Corner posts carry the roof of a robot's glass cabin. This one stands front right and, turned half round, rear left: 2,000 a year.

Measure u inwards across the robot and v along it, from the cabin's outer corner. Floor and roof plates are 776 mm apart; each holds the post with M6 screws at (13, 12) and (13, 49.5). A 4 mm side pane enters the face at v = 55, centred on u = 5. A rear pane or a soft door seal enters the inner face at u = 23, centred on v = 19. Each needs about 6 mm of depth. Shelf brackets sit on the inner face with M5 screws at v = 42, 242 and 507 mm up, with up to 100 N each. A 7 mm cable with a 16 x 13 mm plug passes hidden inside, near (13.5, 31).

A push on the roof bends each end with 12 N m along v. The post is in full view and gets wiped daily.

The same features run the whole height, so an extrusion forms them all at once: two glazing grooves, two screw ports and a closed cable duct. The alloy is 6063-T6, powder coated.

The section is 23 x 55 mm, with its long side in the direction of the push. Even the 2.5 mm outer wall alone, taken as 45 mm deep, would see only 14 MPa from 12 N m. The grooves are 4.8 mm wide and 6 mm deep, so a 4 mm pane slides in with room to grow.

Both ends are tapped M6, 20 mm deep. The two ports are 37.5 mm apart, so the 12 N m become about 320 N in a screw.

A normal wall is too thin for M5 threads in aluminium. The inner face is therefore thickened to 7.5 mm behind the shelf brackets, which leaves the duct wide enough for the plug. The outer corner has a 10 mm radius, the two on the inner face 2 mm. The fourth, at (0, 55), stands proud of the side pane, where a hand with a cloth runs along it every day and would meet a sharp edge. It has a 1 mm radius, which leaves 1.6 mm flat on the 2.6 mm lip outside the groove. Sawing, drilling and tapping are the only machining.

CAD program (CadQuery, mm):

```python
"""Right post."""

import cadquery as cq

CABIN_W = 460
CABIN_EDGE = 10
CABIN_D = 494
FLOOR_Z = 331
ROOF_Z = 1107
POST_W, POST_L = 23, ROOF_Z - FLOOR_Z
POST_D = 55
POST_WALL = 2.5
POST_FACE = 4
POST_PORTS = [(13, 12), (13, 49.5)]
POST_THREAD = 20
POST_RIB = (7.5, 37.5)  # thickens the inner face for the shelf supports' screws
GROOVE_W = 4.8
GROOVE_DEEP = 6
SIDE_PANE_X = 225
GLAZING_Y = 228
SHELF_Z = (597, 862)
SHELF_T = 8
SHELF_SCREW_Y = 205
SUPPORT_DROP = 16


def post_extrusion():
    """A hollow extrusion with its outer corner at the origin: two screw ports, two glazing grooves and a cable duct."""
    side_groove, end_groove = (CABIN_W / 2 - SIDE_PANE_X, POST_D), (POST_W, CABIN_D / 2 - GLAZING_Y)
    port_x, port_y = POST_PORTS[0]
    hollow = (
        cq.Workplane("XY")
        .moveTo(POST_WALL, POST_WALL)
        .rect(POST_W - POST_WALL - POST_FACE, POST_PORTS[1][1] - 4.5 - POST_WALL, centered=False)
        .extrude(POST_L)
        .edges("|Z and <X and <Y")
        .fillet(CABIN_EDGE - POST_WALL)
    )
    solid_parts = [
        cq.Workplane("XY")
        .moveTo(POST_W - POST_RIB[0], POST_RIB[1])
        .rect(POST_W, POST_D, centered=False)
        .extrude(POST_L),
        cq.Workplane("XY")
        .moveTo(*end_groove)
        .rect(2 * (GROOVE_DEEP + POST_WALL), GROOVE_W + 2 * POST_WALL)
        .extrude(POST_L),
        cq.Workplane("XY").moveTo(port_x, port_y).circle(5).extrude(POST_L),
        cq.Workplane("XY").moveTo(port_x, port_y - POST_D / 2).rect(POST_WALL, POST_D).extrude(POST_L),
    ]
    for part in solid_parts:
        hollow = hollow.cut(part)

    side_slot = cq.Workplane("XY").moveTo(*side_groove).rect(GROOVE_W, 2 * GROOVE_DEEP).extrude(POST_L)
    end_slot = cq.Workplane("XY").moveTo(*end_groove).rect(2 * GROOVE_DEEP, GROOVE_W).extrude(POST_L)
    ports = cq.Workplane("XY").pushPoints(POST_PORTS).circle(5 / 2).extrude(POST_L)
    return (
        cq.Workplane("XY")
        .rect(POST_W, POST_D, centered=False)
        .extrude(POST_L)
        .edges("|Z and <X and <Y")
        .fillet(CABIN_EDGE)
        .edges("|Z and >X")
        .fillet(2)
        .edges("|Z and <X and >Y")
        .fillet(1)  # stands proud of the side pane, and is wiped by hand
        .cut(hollow)
        .cut(side_slot)
        .cut(end_slot)
        .cut(ports)
    )


SUPPORT_HOLES = [(CABIN_D / 2 - SHELF_SCREW_Y, z - SHELF_T - SUPPORT_DROP - FLOOR_Z) for z in SHELF_Z]


def make_left_post():
    """Stands front left and, turned round, rear right."""
    post = post_extrusion()
    for z in (0, POST_L):
        threads = (
            cq.Workplane("XY", origin=(0, 0, z))
            .pushPoints(POST_PORTS)
            .circle(6 / 2)
            .extrude(POST_THREAD, both=True)
        )
        post = post.cut(threads)
    support_holes = (
        cq.Workplane("YZ", origin=(POST_W, 0, 0))
        .pushPoints(SUPPORT_HOLES)
        .circle(5 / 2)
        .extrude(-(POST_RIB[0] + 1))
    )
    return post.cut(support_holes)


result = make_left_post().mirror("YZ")
```
